- Carries and connects all parts of a plug-in control card for a wafer aligner. 200 a year.
- Slides in a rack slot for cards of 160 x 100 x 1.6 mm. Datum: the near left corner, x along the 160 mm side.
- A 31-pin plug sits on the left edge. Its tails, 1.0 x 0.7 mm, stand every 2.5 mm from y = 12.5 to 87.5, alternately at x = 6.5 and 9.0.
- Two 2.5 mm rivets hold the plug, at x = 3.5, y = 7.5 and 92.5. Plugging in and pulling out each load them with 90 N together.
- The other 137 parts have their hole centres in the placement list issued with this brief. Leads: chips, transistors, small diodes and capacitors about 0.5 mm, resistors 0.6, one suppressor 0.8. Three test pins have 0.8 mm stems and must stand upright.
- Leads go in by hand and are soldered from below. Signals pass between chip legs at 2.54 mm pitch.

The slot fixes the outline, so the work is in the holes. The material is FR4, with copper on both faces and plated holes, drilled and routed to size.

Leads need about 0.3 mm of play to drop in by hand and let solder rise. That gives 0.8 mm for the common leads, 0.9 for resistors, 1.1 for the suppressor and 1.3 for the plug's tails. The test pins get 1.0 mm on their 0.8 mm stems, because a closer hole keeps them straighter. Between chip holes, 2.54 − 0.8 = 1.74 mm of board remains for a pad on each side and a track.

The rivet holes are 2.6 mm, close to the 2.5 mm shank. From hole to board edge there is 3.5 − 1.3 = 2.2 mm. At 45 N a rivet, the shear there is 45 / (2 x 2.2 x 1.6) = 6.4 MPa, which is little for FR4.

Six drill sizes cover all 486 holes.

The model, in FreeCAD:

```python
"""Board."""

import FreeCAD as App
import Part
from FreeCAD import Vector
from math import cos, radians, sin

BOARD_L, BOARD_W, BOARD_T = 160, 100, 1.6
GRID = 2.54
LEAD_HOLE = 0.8
PINS = 31
PIN_STEP = 2.5
TAIL_HOLE = 1.3
LOWER_TAIL_X = 6.5
UPPER_TAIL_X = LOWER_TAIL_X + PIN_STEP
FIX_X = 3.5
FIX_SPAN = 85
FIXINGS = [(FIX_X, (BOARD_W + side * FIX_SPAN) / 2) for side in (-1, 1)]
PIN_Y = [(n - PINS // 2) * PIN_STEP for n in range(PINS)]
RIVET_HOLE = 2.6
DIP_ROWS = 3 * GRID
DIP_L = {14: 19, 16: 21}
AXIAL_SPAN = 4 * GRID
RESISTOR_HOLE = 0.9
DO41_HOLE = 1.1
BYPASS_GAP = 1.8
BYPASS_STEP = 3
BYPASS_SHIFT = 2
RADIAL_SPAN = 2.5
POST_HOLE = 1.0
AXIAL = [(-AXIAL_SPAN / 2, 0), (AXIAL_SPAN / 2, 0)], LEAD_HOLE
RESISTOR, DO41 = (AXIAL[0], RESISTOR_HOLE), (AXIAL[0], DO41_HOLE)
SHORT_AXIAL = [(-DIP_ROWS / 2, 0), (DIP_ROWS / 2, 0)], LEAD_HOLE
RADIAL = [(-RADIAL_SPAN / 2, 0), (RADIAL_SPAN / 2, 0)], LEAD_HOLE
TO92 = [(-GRID, 0), (0, 0), (GRID, 0)], LEAD_HOLE
POST = [(0, 0)], POST_HOLE
PLUG = [(UPPER_TAIL_X if n % 2 else LOWER_TAIL_X, y) for n, y in enumerate(PIN_Y)], TAIL_HOLE
DIP = {legs: ([(side * DIP_ROWS / 2, side * (n - (legs - 2) / 4) * GRID) for side in (-1, 1) for n in range(legs // 2)], LEAD_HOLE)
       for legs in DIP_L}
SIDE_BY_SIDE = 2.6  # pitch of axial parts in a bank
COLUMN_X, COLUMN_Y = 21.3, 9.2  # input resistors and coil diodes behind the plug
DRIVERS, DRIVER_X, DRIVER_Y, DRIVER_STEP = 16, 35.8, 10.5, 4.9
BASE_X, FAR_BASE_X, BANK_X, RESET_X, TIMER_X, CLOCK_X, DELAY_X = 44, 42, 56.6, 74.2, 86.5, 99.2, 111.4  # where the banks begin
BANK_Y, DELAY_Y, STAGGER = [15.3, 31, 49, 55.5, 73, 89], 12.5, 2
NEAR_Y, MIDDLE_Y, FAR_Y = 19.5, 52.5, 79  # rows of chips
CHIP_X, ONE_SHOT_X = [56, 73.6, 91, 108.6, 121.6, 138], [77.6, 102.8]
BEAD_Y, TIMING_Y = 7, 24.3
POST_X, POST_Y, POST_STEP = 13, 96.4, 5.5


def column(slots, shift=0, angle=0):
    return [(COLUMN_X + shift, COLUMN_Y + n * SIDE_BY_SIDE, angle) for n in slots]


def bank(x, y, slots):
    return [(x + n * SIDE_BY_SIDE, y, 90) for n in slots]


def behind(chip, row):
    x, y, _ = CHIPS[chip]
    end = y + DIP_L[len(PACKAGE[chip][0])] / 2
    return x + (BYPASS_SHIFT if x > CHIP_X[2] else 0), end + BYPASS_GAP + row * BYPASS_STEP, 180


def refs(letter, first, last):
    return [f"{letter}{n}" for n in range(first, last + 1)]


def numbered(letter, places, first=1):
    return {f"{letter}{n}": place for n, place in enumerate(places, first)}


PARTS = {
    "Plug body": (PLUG, ["J1"]),
    "Long chip": (DIP[16], ["U1", "U2", "U10", "U11"]),
    "Short chip": (DIP[14], [*refs("U", 3, 9), "U12", "U13"]),
    "Transistor": (TO92, refs("Q", 1, DRIVERS + 2)),
    "Diode": (AXIAL, refs("D", 2, 20)),
    "Suppressor": (DO41, ["D1"]),
    "Green capacitor": (RADIAL, ["C1", "C2"]),
    "Small green capacitor": (RADIAL, ["C3", "C4"]),
    "Laid green capacitor": (RADIAL, ["C5"]),
    "Orange capacitor": (RADIAL, ["C6", "C7"]),
    "Black capacitor": (RADIAL, ["C8", "C9"]),
    "Brown capacitor": (RADIAL, ["C10", "C11"]),
    "Bypass capacitor": (SHORT_AXIAL, refs("C", 12, 31)),
    "Test pin": (POST, refs("TP", 1, 3)),
}
RESISTORS = refs("R", 1, 52)
PACKAGE = {ref: package for package, names in PARTS.values() for ref in names} | dict.fromkeys(RESISTORS, RESISTOR)
CHIPS = numbered("U", [(x, NEAR_Y, 0) for x in ONE_SHOT_X + CHIP_X[4:]]
                 + [(x, MIDDLE_Y, 0) for x in (CHIP_X[2], *CHIP_X[4:])]
                 + [(x, FAR_Y + (GRID / 2 if x in CHIP_X[2:4] else 0), 0) for x in CHIP_X])
PLACE = {
    "J1": (0, BOARD_W / 2, 0),
    **CHIPS,
    **numbered("Q", [(DRIVER_X, DRIVER_Y + n * DRIVER_STEP, 0) for n in range(DRIVERS)]),
    "Q17": (59.2, 52.5, 0), "Q18": (65.8, 57, 0), "R42": (61.7, 61.5, 0),
    **numbered("R", column([3, 4, 8, 9, 12, 13, 16, 17, *range(21, 31)])
               + bank(BASE_X, BANK_Y[0] + STAGGER, [0, 1]) + bank(BASE_X, BANK_Y[0], [2, 3]) + bank(BANK_X, BANK_Y[0], range(4))
               + bank(BASE_X, BANK_Y[1] + STAGGER, [0, 1]) + bank(BASE_X, BANK_Y[1], [2, 3]) + bank(BANK_X, BANK_Y[1], range(4))
               + bank(BASE_X, BANK_Y[2], [0, 1]) + bank(FAR_BASE_X, BANK_Y[4], [0, 1]) + bank(FAR_BASE_X, BANK_Y[5], [0, 1])
               + bank(BASE_X, BANK_Y[3], [2])),
    **numbered("R", bank(RESET_X, BANK_Y[3], [0, 3]) + bank(CLOCK_X, BANK_Y[2], range(5))
               + bank(TIMER_X, BANK_Y[0], [0, 3]) + bank(DELAY_X, DELAY_Y, [1]), first=43),
    **numbered("D", column([5], 0, 180) + column([1]) + column([2], STAGGER, 180)  # only the two supply diodes point away from the plug
               + column([6, 7, 10, 11, 14, 15, 18, 19, 20])  # low between the resistors, partly
               + bank(BASE_X, BANK_Y[3], [3]) + bank(BASE_X, BANK_Y[3] - STAGGER, [4]) + bank(BANK_X, BANK_Y[2], [5])
               + bank(BANK_X, BANK_Y[0], [4])  # behind the first green capacitor
               + bank(TIMER_X, BANK_Y[0], [1, 2]) + bank(DELAY_X, DELAY_Y, [0]) + column([0], -GRID)),
    "C1": (68, BEAD_Y, 0), "C2": (120.8, BEAD_Y, 0), "C3": (64.3, 87, 90), "C4": (84.3, 84, 90), "C5": (149.4, 43, 90),
    "C6": (95.8, TIMING_Y + GRID, 90), "C7": (111.7, 21, 90), "C8": (69.5, TIMING_Y, 90), "C9": (88.9, TIMING_Y, 90),
    "C10": (100, 60.5, 0), "C11": (103, 57.5, 0),
    **numbered("C", [behind(chip, 0) for chip in CHIPS]
               + [behind(f"U{n}", 1) for n in (1, 2, 5, 6, 8, 9, 10)], first=12),  # these bypass the switches' bounce
    **numbered("TP", [(POST_X + n * POST_STEP, POST_Y, 0) for n in range(3)]),
}


def holes(ref):
    """Where a part's pins pass through the board."""
    x, y, angle = PLACE[ref]
    c, s = cos(radians(angle)), sin(radians(angle))
    return [(x + u * c - v * s, y + u * s + v * c) for u, v in PACKAGE[ref][0]]


def drilled(diameter, places):
    return [Part.makeCylinder(diameter / 2, BOARD_T + 2, Vector(x, y, -1)) for x, y in places]


board = Part.makeBox(BOARD_L, BOARD_W, BOARD_T)
drills = []
for ref in PLACE:
    drills += drilled(PACKAGE[ref][1], holes(ref))
drills += drilled(RIVET_HOLE, FIXINGS)

result = board.cut(Part.makeCompound(drills))
Part.show(result)
```
